A robot's egg-shaped head opens at its widest line so that the lit face inside can be reached. This is the fixed lower part. Measured from the head's centre, the outside is 130 mm in radius at the opening and tapers to a chin 166 mm below.

The head leans back 14 degrees on a vertical neck pipe, 90 mm in diameter, whose axis runs 23 mm behind the centre and whose top is 106 mm below it. Ear spigots of 29.7 mm enter at both sides, 7 degrees behind and 10 below the cross axis. In front, a dark visor is bonded inside a heart-shaped window that reaches about 130 mm down. The part carries visor, ears and removable crown, all light. Yearly need: 200.

Everything below the opening tapers inward, so the shell draws straight off a tool along the head's axis. Vacuum-formed ABS, 2 mm thick, is stiff enough in this double curve for the light parts it holds.

The window is cut along the same axis: its outline is drawn in plan, and the router follows it without tilting. That curve, running down the rounded face, makes the heart's lower half.

The neck's hole is bored at 14 degrees to the head's axis, to match the upright pipe. At 90.3 mm it leaves 0.15 mm all round for adhesive, which holds the head without a bracket. The hole alone doesn't set the head's place: its 2 mm edge lies some 36 mm lower ahead than behind, so it stops a nod forward after about half a degree, but no lean back, turn or slide along the pipe. A jig must hold height, turn and tilt until the adhesive has set. The ear holes are 30 mm, square to the ears' own axes, with the same gap. The upper edge stops 0.15 mm short of the parting plane, so the crown closes without rubbing.

CAD program (CadQuery, mm):

```python
"""Jaw. 0 is the head's centre and z runs up the head's own axis, so the upright neck lies 14 degrees off it; ahead is -y."""

import math
import cadquery as cq

BOND = 0.15  # bond line between shells and what is glued into them
SEAM = 0.15  # each half stops this short of the parting plane
HEAD_Y, HEAD_Z, HEAD_TILT, HEAD_RADIUS, HEAD_WALL = -23, 1370, -14, 130, 2
JAW_ROWS = [(128, -30), (122, -59), (110, -88), (91, -116), (67, -139), (37, -158), (0, -166)]  # radius, height
CHIN = [(0, -80), (15, -74), (42, -62), (70, -47), (98, -31), (114, -29), (124, -36), (134, -46)]  # the window's edge in plan, below the seam: x, y
EAR_SWEEP = 7
EAR_DROP = 10
NECK = 90
PLATE = 4
NECK_PLATE_Z = 1250
RIB = 10
NECK_TOP = NECK_PLATE_Z + PLATE + RIB
EAR_HOLE = 30


def sin(angle):
    return math.sin(math.radians(angle))


def cos(angle):
    return math.cos(math.radians(angle))


WAYS = [cq.Vector(0, -1), cq.Vector(-1, 0)]


def jaw_profile(inset):
    """The head's outline from its seam down to the chin, moved in by inset: radius, height."""
    outline = cq.Edge.makeSpline([cq.Vector(r, z) for r, z in [(HEAD_RADIUS, 0), *JAW_ROWS]], tangents=WAYS)
    points = []
    for k in range(1, 14):
        p, t = outline.positionAt(k / 14), outline.tangentAt(k / 14)
        points.append((p.x + t.y * inset, p.y - t.x * inset))
    return [(HEAD_RADIUS - inset, 0), *points, (0, JAW_ROWS[-1][1] + inset)]


def head_body(inset=0):
    """The egg of the head below its seam at z = 0."""
    start, *points = jaw_profile(inset)
    return (
        cq.Workplane("YZ")
        .lineTo(*start)
        .spline(points, tangents=WAYS, includeCurrent=True)
        .close()
        .revolve(360, (0, 0), (0, 1))
    )


def window(points):
    """The visor's window in plan: all that lies ahead of this line and its mirror image."""
    x, y = points[-1]
    return (
        cq.Workplane("XY")
        .moveTo(*points[0])
        .spline(points[1:], includeCurrent=True)
        .lineTo(x, -185)
        .lineTo(0, -185)
        .mirrorY()
    )


def ear_plane(side):
    """In the head's coordinates: at its centre, the z pointing out through an ear."""
    way = cq.Vector(side * cos(EAR_SWEEP) * cos(EAR_DROP), sin(EAR_SWEEP) * cos(EAR_DROP), -sin(EAR_DROP))
    return cq.Plane(origin=(0, 0, 0), xDir=cq.Vector(0, 0, 1).cross(way), normal=way)


below_seam = cq.Workplane("XY", origin=(0, 0, -SEAM)).rect(400, 400).extrude(-200)

neck_hole = (
    cq.Workplane("XY")
    .cylinder(90, NECK / 2 + BOND)
    .translate((0, -HEAD_Y, NECK_TOP - 40 - HEAD_Z))
    .rotate((0, 0, 0), (1, 0, 0), -HEAD_TILT)
)

jaw = (
    head_body()
    .intersect(below_seam)
    .cut(head_body(HEAD_WALL))
    .cut(window(CHIN).extrude(200, both=True))
    .cut(neck_hole)
)
for side in (1, -1):
    jaw = jaw.cut(cq.Workplane(ear_plane(side)).workplane(offset=HEAD_RADIUS).cylinder(40, EAR_HOLE / 2))

result = jaw
```
